A toy quadcopter holds its height by a small air-pressure sensor on its circuit board. Gusts from the rotors come in through vents in the cover and would disturb the reading. This piece shields the sensor.

- It sits on the board's upper face, centred on the sensor.
- Slow changes of pressure must pass through it; gusts and direct light should not.
- A screw head and a socket each come to about 4.7 mm from the sensor's centre.
- At least 9 mm is free above the board.
- It weighs next to nothing and carries no load, but must stay put in a fall.
- 100,000 a year, at the lowest possible cost.

Open-cell foam does what is asked: air seeps through it, so the sensor follows the height, while a gust is slowed and averaged out. It must be black, since pale foam would let light through to the sensor. The cheapest way to make it is to blank it from sheet with a steel-rule die, so the shape is a plain block.

It is 5 mm square, which leaves 2.2 mm to the socket, and 3 mm thick, well under the cover. The corners have a 0.8 mm radius, which is easy on the die and leaves no sharp corner to peel. Glue holds it to the board, but only on the rim round the sensor: glue over the sensor would close its port. A common sensor, 2 x 2.5 mm and about 1 mm high, leaves a rim at least 1.2 mm wide, and soft foam gives way over it when the rim is pressed down. At this weight a fall puts almost no load on the joint.

The model, in FreeCAD:

```python
"""Barometer foam."""

import FreeCAD as App
import Part
from FreeCAD import Vector

FOAM_SIZE = 5
FOAM_THICK = 3
FOAM_R = 0.8

foam = Part.makeBox(
    FOAM_SIZE, FOAM_SIZE, FOAM_THICK, Vector(-FOAM_SIZE / 2, -FOAM_SIZE / 2, 0)
)
upright = [e for e in foam.Edges if abs(e.CenterOfMass.z - FOAM_THICK / 2) < 1e-6]
foam = foam.makeFillet(FOAM_R, upright)

result = foam
Part.show(result)
```
